- Turns the pull on a saw blade's tensioning rod into oil pressure for a gauge that reads to 100 bar. Heights are from the cell's bottom.
- Cell: stepped bore of 24 mm from 0 to 11, 28 mm to 19, and 44 mm to the top at 32. The gauge port opens into the 28 mm room.
- Rod: 16 mm, passing through the middle.
- Above: thrust bearing 51103 (17 x 30 x 9 mm), on which a handwheel's hub turns at 49 mm height. The hub must not rub on this part.
- Load: 6 kN, held for months without pumping up.
- A few millimetres of sinking must be allowed for lost oil.
- Coolant splash; 2,000 a year.

The rod runs through the cell, so the piston is a ring that seals on two diameters. Oil acts between 24 and 44 mm, on 1,068 mm²: 6 kN read as 56 bar, just past the middle of the gauge.

The stem is 23.95 mm and the head 43.95 mm, each with a groove for an O-ring of 2 mm cord. The groove leaves 1.65 mm, so the cord is squeezed by about 17%. Stem and head, with their grooves, are turned in one holding, because both must run true in one cell. Their leading edges are chamfered to spare the seals.

In use the head floats 3 mm above the cell's step, and that is the reserve for lost oil. The neck above is 36 mm across and ends at 46 mm. A recess 6 mm deep centres the bearing, whose upper race stands out and keeps the hub 3 mm clear. The rod has a 16.5 mm hole. C45, chromed outside the masked surfaces, stands the splash.

CAD program (FreeCAD, mm):

```python
"""Cell piston."""

import FreeCAD as App
import Part
from FreeCAD import Vector

GROOVE_W = 2.8
GROOVE_DEPTH = 1.65
CELL_L = 32
ROD_HOLE = 16.5
CELL_BORES = (24, 28, 44)
CELL_STEPS = (11, 19)
CELL_SEAL_Z = (7, 27)
THRUST_Z = (40, 46)
CELL_STROKE = 3
THRUST_SEAT = 30.1
LEAD = 1


def stepped(start, steps):
    """A shaft along z from start, in steps of (diameter, up to z)."""
    parts = []
    for d, z in steps:
        parts.append(Part.makeCylinder(d / 2, z - start, Vector(0, 0, start)))
        start = z
    return parts[0].multiFuse(parts[1:]).removeSplitter()


def o_ring_groove(d, z):
    """The ring to cut from a spigot that seals in a bore of d."""
    base = Vector(0, 0, z - GROOVE_W / 2)
    outer = Part.makeCylinder((d + 1) / 2, GROOVE_W, base)
    return outer.cut(Part.makeCylinder(d / 2 - GROOVE_DEPTH, GROOVE_W, base))


spigot_d = CELL_BORES[0] - 0.05
head_d = CELL_BORES[2] - 0.05
neck_d = 36
shoulder_z = CELL_STEPS[1] + CELL_STROKE

piston = stepped(CELL_STROKE, [(spigot_d, shoulder_z), (head_d, CELL_L), (neck_d, THRUST_Z[1])])

# lead-in on both ends and on each shoulder
rims = [(spigot_d, CELL_STROKE), (head_d, shoulder_z), (head_d, CELL_L), (neck_d, THRUST_Z[1])]
edges = [
    e for e in piston.Edges
    if isinstance(e.Curve, Part.Circle)
    and any(abs(e.Curve.Radius - d / 2) < 1e-3 and abs(e.Curve.Center.z - z) < 1e-3 for d, z in rims)
]
piston = piston.makeChamfer(LEAD, edges)

for d, z in zip(CELL_BORES[::2], CELL_SEAL_Z):
    piston = piston.cut(o_ring_groove(d, z))
piston = piston.cut(stepped(0, [(ROD_HOLE, THRUST_Z[0]), (THRUST_SEAT, THRUST_Z[1])]))  # seat of the bearing 51103

result = piston.removeSplitter()
Part.show(result)
```
